The rear half of a robot's rotating forearm. It turns in a fixed housing and carries the front half. z runs forward along its axis, from the elbow's axis.

- Tapered roller bearings: 120 × 165 × 29 at z −274 to −245; 130 × 180 × 32 at 60 to 92.
- Lip seal for Ø150, at 106 to 116; the housing ends at 117.
- Gauge that sets the turn's zero: it takes an 8 mm radial pin in this part at z 131 and an 8 mm hole in the housing at z 78.
- Drive wheel: centred on Ø120, bolted to the tail at −284 over 1 mm of shims; nineteen M8 and an 8 mm dowel on R51. A 79 × 3 O-ring in the wheel seals on a Ø80 spigot, which has room to z −295.
- Front half: joint at 565, Ø232; Ø170 recess, 6 deep; ten M12 and an 8 mm dowel on R101.
- Cables with Ø21 plugs pass along the middle.
- Two 8 mm hoses run outside, under a guard with an M6 screw at z 300; they pass the joint 102 from the axis.
- Load: 130 kg at z 1,975, 150 kg at 1,350; twist 2,400 N m peak.
- 300 a year.

The outside grows from Ø120 at the rear bearing to a Ø232 collar, while the bore must stay open for cables. A cored sand casting in ductile iron gives both, with turning and grinding only on seats and faces.

The bore is Ø68 at the tail, Ø84 between the bearings and Ø144 further forward, where the wall is about 16. The bearing seats are ground to Ø120.02 and Ø130.02. The rear one runs on to the tail's end, so that it also centres the wheel.

Two windows open the wall from z 457 to 511. Bending there is about 3.2 kN m, or under 12 MPa in a whole ring of that bore, but with the ring cut open the twist bends the strips that remain. The bore therefore narrows to Ø114 and the wall is 30 thick. The wide window's sides flare, so its edges do not run out thin. Peak stress is estimated at 180 MPa, still to be tested.

A Ø20 hole through the collar passes the hoses.

The model, in CadQuery:

```python
"""Arm tube."""

from math import cos, radians, sin, tan
import cadquery as cq

POSE = {1: -24, 2: -34, 3: -3.5, 4: -138, 5: 28, 6: 0}  # degrees, as modelled; axis 4 is this tube's turn
LEAD = 1  # lead-in chamfer
PLAY = 0.06  # off the spigot's radius
FIT = 0.02
PITCH = {4: 0.7, 5: 0.8, 6: 1, 8: 1.25, 10: 1.5, 12: 1.75, 16: 2, 20: 2.5, 24: 3}
GAUGE = 8  # each axis has a reamed seat on both of its links; a setting gauge fits the pair at zero only
WHEEL_4 = 86
BEARINGS = {  # bore, outside, width, grams, name
    "Front bearing": (130, 180, 32, 2400, "tapered roller bearing 32926"),
    "Rear bearing": (120, 165, 29, 1800, "tapered roller bearing 32924"),
}

BARREL_FACE = 102
PINION_4_ANGLE = 254
FRONT_BEARING = 60
GAUGE_4_ANGLE = 48
RING_TOP = BARREL_FACE + 15
TUBE_TAIL, WHEEL_SCREWS = -284, 51
TAIL_BORE, TAIL_SPIGOT, TAIL_TIP = 34, 40, TUBE_TAIL - 10  # two radii and the spigot's end along the axis; an O-ring on the tube's spigot keeps the oil out of the cable way, whatever the shim
TUBE_R = 86
COLLAR_R = 116
COLLAR = (532, 565, 598)
COLLAR_SCREWS, COLLAR_SPIGOT, TUBE_BORE = 101, 170, 144
GUARD_SEAT = TUBE_R + 2
GUARD_POSTS = (300, 700, 840)
WINDOW_ENDS, WINDOWS = (457, 511), {18: (62, 45), -122: (24, 0)}  # turn, half width at the skin, and the flare of the sides
TUBE_WAIST, WAIST_ENDS = 114, (440, 530)  # the bore narrows, so that the wall is twice as thick round the windows
HOSE_WAY, HOSE_WAY_D = 102, 20  # it leads the cable guard's duct through the collars
GAUGE_4_WAY = cq.Vector(cos(radians(GAUGE_4_ANGLE + 180)), sin(radians(GAUGE_4_ANGLE + 180)), 0)
WHEEL_4_TURN = PINION_4_ANGLE + 180 / WHEEL_4  # a gap faces the pinion
WHEEL_4_CLOCK = WHEEL_4_TURN - POSE[4] - 180
TUBE_SKIN = [
    (75, RING_TOP + 3),
    (105, RING_TOP + 3),
    (105, 138),
    (100, 144),
    (88, 220),
    (TUBE_R + 1, COLLAR[0] - 6),
    (TUBE_R + 4, COLLAR[0]),
    (COLLAR_R - 3, COLLAR[0]),
    (COLLAR_R, COLLAR[0] + 3),
]
REAR_SEAT, FRONT_SEAT = ((BEARINGS[name][0] + FIT) / 2 for name in ("Rear bearing", "Front bearing"))
TUBE_TAIL_END = [
    (TAIL_SPIGOT - LEAD, TAIL_TIP),
    (TAIL_SPIGOT, TAIL_TIP + LEAD),
    (TAIL_SPIGOT, TUBE_TAIL),
    (REAR_SEAT - LEAD, TUBE_TAIL),
    (REAR_SEAT, TUBE_TAIL + LEAD),
    (REAR_SEAT, FRONT_BEARING - 16),
    (FRONT_SEAT, FRONT_BEARING - 4),
    (FRONT_SEAT, FRONT_BEARING + 32),
    (75 - LEAD, FRONT_BEARING + 32),
    (75, FRONT_BEARING + 32 + LEAD),
]
WAIST = [
    (TUBE_BORE / 2, WAIST_ENDS[1] + 30),
    (TUBE_WAIST / 2, WAIST_ENDS[1]),
    (TUBE_WAIST / 2, WAIST_ENDS[0]),
    (TUBE_BORE / 2, WAIST_ENDS[0] - 60),
]
TUBE_ROOM = [*WAIST, (TUBE_BORE / 2, 225), (42, 135), (42, TUBE_TAIL + 30), (TAIL_BORE, TUBE_TAIL + 8)]


def spigot_end(face):
    r = COLLAR_SPIGOT / 2 - PLAY
    return [(COLLAR_R, face), (r, face), (r, face + 5 - LEAD), (r - LEAD, face + 5), (TUBE_BORE / 2, face + 5)]


def tube_window(half, flare):
    """Flared sides meet the skin squarely, so that the wall does not run out to a thin edge."""
    skin = ((TUBE_R + 1) ** 2 - half**2) ** 0.5
    low, high = WINDOW_ENDS
    sections = []
    for y in (20, 110):
        wide = half + (y - skin) * tan(radians(flare))
        outline = cq.Sketch().rect(2 * wide, high - low).vertices().fillet(8).reset()
        sections.append(outline.moved(cq.Location((0, 0, -y))))
    return cq.Workplane("XZ", origin=(0, 0, (low + high) / 2)).placeSketch(*sections).loft(ruled=True)


def tube_section():
    return [(TAIL_BORE, TAIL_TIP), *TUBE_TAIL_END, *TUBE_SKIN, *spigot_end(COLLAR[1]), *TUBE_ROOM]


def sync_mark():
    return cq.Solid.makeCone(7 + 10 * tan(radians(15)), 7, 10, cq.Vector(0, 88, 178), cq.Vector(0, 1, 0))


part = cq.Workplane("XZ").polyline(tube_section()).close().revolve(360, (0, 0, 0), (0, 1, 0))
part = part.union(cq.Workplane(obj=sync_mark()))
for turn, sizes in WINDOWS.items():
    part = part.cut(tube_window(*sizes).rotate((0, 0, 0), (0, 0, 1), turn))

# wheel screws; the dowel takes the twentieth place
part = (
    part.copyWorkplane(cq.Workplane("XY", origin=(0, 0, TUBE_TAIL)))
    .polarArray(WHEEL_SCREWS, WHEEL_4_CLOCK + 18, 324, 19)
    .circle(8 / 2)
    .cutBlind(18)
    .polarArray(WHEEL_SCREWS, WHEEL_4_CLOCK + 18, 324, 19)
    .circle((8 - PITCH[8]) / 2)
    .cutBlind(18 + 3 * PITCH[8])
    .polarArray(WHEEL_SCREWS, WHEEL_4_CLOCK, 360, 1)
    .circle(8 / 2)
    .cutBlind(14)
)

# collar screws, collar dowel and hose way
part = (
    part.copyWorkplane(cq.Workplane("XY", origin=(0, 0, COLLAR[1])))
    .polarArray(COLLAR_SCREWS, 18, 360, 10)
    .circle(12 / 2)
    .cutBlind(-23)
    .polarArray(COLLAR_SCREWS, 18, 360, 10)
    .circle((12 - PITCH[12]) / 2)
    .cutBlind(-23 - 3 * PITCH[12])
    .pushPoints([(COLLAR_SCREWS, 0)])
    .circle(8 / 2)
    .cutBlind(-14)
    .pushPoints([(-HOSE_WAY, 0)])
    .circle(HOSE_WAY_D / 2)
    .cutBlind(-34)
)

# guard screw
part = part.cut(cq.Workplane("YZ", origin=(-GUARD_SEAT, 0, GUARD_POSTS[0])).circle(6 / 2).extrude(19))

# gauge pin
gauge_plane = cq.Plane(origin=GAUGE_4_WAY * 105 + cq.Vector(0, 0, 131), xDir=(0, 0, 1), normal=GAUGE_4_WAY)
part = part.cut(cq.Workplane(gauge_plane).circle(GAUGE / 2).extrude(-14))

result = part
```
